On each side of a light show quadcopter a small radio antenna needs a cover that lets 2.4 GHz through and keeps rain off; 8,000 covers are needed a year. Measured from the drone's centre and from the top of the 1.5 mm metal plate it stands on, the body's side is 43 mm out at a height of 39.5 mm and leans inward by 1.5° going down; the plate has a slot of 8.4 × 1.7 mm centred 56.35 mm out, and an ear on the body, about 6 mm wide, comes down to 27.5 mm and reaches 49 mm out. The antenna is a 14 × 14 mm adhesive foil, to stand upright about 12 mm up, with its lead coming through the body's side near the plate. Propellers of 165 mm diameter turn 7 to 15 mm above the plate, about axes 92 mm out and 92 mm to each side.

The cover must pass radio waves and stay clear of two propellers, and it already has a slot below and an ear above to hold it. So I use no screws: an 8 × 1.3 mm tab drops into the slot with 0.2 mm of play all round, and the roof, 27.5 mm up, is caught under the ear.

Injection moulded PC-ABS suits this, since it doesn't screen the antenna. The pod is a hood with 1.3 mm walls, open below and toward the body, and 1° of draft lets it leave the mould. Its back is cut to the body's 1.5° slope, 0.1 mm off it.

It is 33 mm wide and reaches 57 mm out, which gives the foil a flat wall to stick to. The upright corners have an 8 mm radius, and this keeps the blade tips about 3.5 mm away; square corners would leave only 1 mm.

The model, in OpenSCAD:

```openscad
// Pod. Heights count from 54.5 mm below the plate's top; the pod stands on the -y side of the drone's centre.

$fn = 96;

SEAM = 94;  // height at which the body is BODY_W wide
WALL = 1.3;
DRAFT = 1;
BODY_W = 86;
BODY_DRAFT = 1.5;
PLATE_Z = 53;
PLATE_T = 1.5;
PLATE_TOP = PLATE_Z + PLATE_T;
POD_W = 33;
POD_Y = 57;
POD_TOP = 82;
POD_R = 8;
POD_TAB = 8;
eps = 0.01;

// One upright corner: a drafted cone with a rounded top edge.
module pod_corner(inset, below) {
    r = POD_R - inset;
    top = POD_TOP - inset;
    round_r = POD_R - 1.5 - inset;
    round_z = top - round_r;
    round_x = r - (round_z - PLATE_TOP) * tan(DRAFT) - round_r / cos(DRAFT);
    steps = 24;
    rotate_extrude()
        polygon(concat(
            [[0, PLATE_TOP - below], [r + below * tan(DRAFT), PLATE_TOP - below]],
            [for (i = [0 : steps])
                let (a = DRAFT + (90 - DRAFT) * i / steps)
                [round_x + round_r * cos(a), round_z + round_r * sin(a)]],
            [[0, top]]
        ));
}

// The skin runs on past the pod's back, where it is cut off.
module pod_skin(inset, below = 0) {
    hull()
        for (x = [-1, 1], y = [POD_R - POD_Y, -20])
            translate([x * (POD_W / 2 - POD_R), y, 0])
                pod_corner(inset, below);
}

// All that lies behind the plane of the pod's back, 0.1 mm off the body's side.
module pod_back() {
    translate([0, -BODY_W / 2 - 0.1, SEAM])
        rotate([BODY_DRAFT, 0, 0])
            translate([-POD_W, 0, -60])
                cube([2 * POD_W, 60, 80]);
}

// The cover of a Wi-Fi antenna; its tab stands in the metal plate's slot.
module pod() {
    difference() {
        pod_skin(0);
        pod_skin(WALL, below = eps);
        pod_back();
    }
    translate([-POD_TAB / 2, -POD_Y, PLATE_Z])
        cube([POD_TAB, WALL, PLATE_T + eps]);
}

pod();
```
